Background: a small brushed motor drives a toy quadcopter's rotor through one pair of spur gears, reduced about 5.8 to 1. This is the gear on the motor.

Datum: the tip of the motor's shaft, which points down.

- Shaft: 1.0 mm, knurled to 1.06 mm over its ridges, 3 mm long up to the motor's face.
- Opening round the shaft below the motor: 5.6 mm.
- Mating gear: acetal, 64 teeth, module 0.3, 20° pressure angle, profile shift −0.3; centres 11.3 mm; teeth from 0 to 1.6 mm above the datum.
- The motor is lowered into mesh along its axis.
- Speed: 37,000 rpm. Worst tooth force: 2.5 N for 0.2 s, with the rotor blocked.
- Runs dry, in dust.
- 240,000 a year, fed by machine.

The ratio gives 64 / 5.8 = 11 teeth. So few teeth are thin at the root, and the gear's −0.3 shift allows +0.3 here, which thickens them to 0.46 mm. With 2.5 N at the tip, 0.68 mm up and spread over 1.6 mm, the root sees about 30 MPa. Nylon stands that for 0.2 s, and it wears little against acetal without grease.

The pinion is 2.6 mm long, though the mesh needs 1.6 mm. The extra length is for grip on the shaft, and 0.4 mm stays free below the motor. The knurl bites into a 0.97 mm bore.

The teeth have 0.35 mm chamfers to slide into mesh, and the bore has lead-ins to find the shaft. Both ends are alike, so a feeder can't present the piece the wrong way up.

CAD program (build123d, mm):

```python
"""Pinion. Alike at both ends: the teeth are chamfered to slide into mesh, and the bore to find the shaft."""

from math import acos, cos, pi, radians, sin, tan
from build123d import *

SLIDE_DRAFT = 0.55
MODULE = 0.3
PINION_TEETH = 11
SHIFT = 0.3
PRESSURE_ANGLE = 20
BACKLASH = 0.03
MOTOR_SHAFT_D = 1
PINION_FACE = 2.6
PINION_HOLE = 0.97
PINION_LEAD = 0.35
BASE = (Align.CENTER, Align.CENTER, Align.MIN)


def slope(angle):
    return tan(radians(angle))


def post(d, z0, z1, draft=SLIDE_DRAFT):
    """A round post or hole, d across at z0, that narrows toward z1."""
    with BuildPart() as shape:
        with Locations(Plane((0, 0, z0), x_dir=(1, 0, 0), z_dir=(0, 0, z1 - z0))):
            if draft:
                Cone(d / 2, d / 2 - abs(z1 - z0) * slope(draft), abs(z1 - z0), align=BASE)
            else:
                Cylinder(d / 2, abs(z1 - z0), align=BASE)
    return shape.part


def spur_teeth(teeth, shift):
    """Involute teeth, the first one centred on +x."""
    pitch_r, angle = MODULE * teeth / 2, radians(PRESSURE_ANGLE)
    base_r, root_r, tip_r = pitch_r * cos(angle), pitch_r - MODULE * (1.25 - shift), pitch_r + MODULE * (1 + shift)
    half = (MODULE * (pi / 2 + 2 * shift * tan(angle)) - BACKLASH) / (2 * pitch_r) + tan(angle) - angle

    def flank(r, tooth, side):
        roll = acos(min(base_r / r, 1))
        turn = 2 * pi * tooth / teeth + side * (half - tan(roll) + roll)
        return r * cos(turn), r * sin(turn)

    low = max(root_r, base_r)
    radii = (low, (low + tip_r) / 2, tip_r)
    gap = [flank(root_r, 0, 1), flank(root_r, 1, -1)]
    with BuildLine() as tooth:
        ThreePointArc(*[flank(r, 0, -1) for r in radii])
        Line(flank(tip_r, 0, -1), flank(tip_r, 0, 1))
        ThreePointArc(*[flank(r, 0, 1) for r in reversed(radii)])
        Polyline(*([flank(low, 0, 1), *gap, flank(low, 1, -1)] if root_r < base_r else gap))
    with BuildSketch() as wheel:
        make_face([edge.rotate(Axis.Z, 360 * k / teeth) for k in range(teeth) for edge in tooth.edges()])
    return wheel.sketch


tip = MODULE * (PINION_TEETH / 2 + 1 + SHIFT)
with BuildPart() as pinion:
    extrude(spur_teeth(PINION_TEETH, SHIFT), amount=PINION_FACE)
    Hole(PINION_HOLE / 2)
    for end, way in ((0, 1), (PINION_FACE, -1)):
        with BuildSketch(Plane.XZ):
            Polygon((tip - PINION_LEAD, end), (tip + PINION_LEAD, end), (tip + PINION_LEAD, end + 2 * way * PINION_LEAD), align=None)
        revolve(axis=Axis.Z, mode=Mode.SUBTRACT)
        add(post(MOTOR_SHAFT_D + 0.3, end, end + way * PINION_LEAD, 30), mode=Mode.SUBTRACT)

result = pinion.part
```
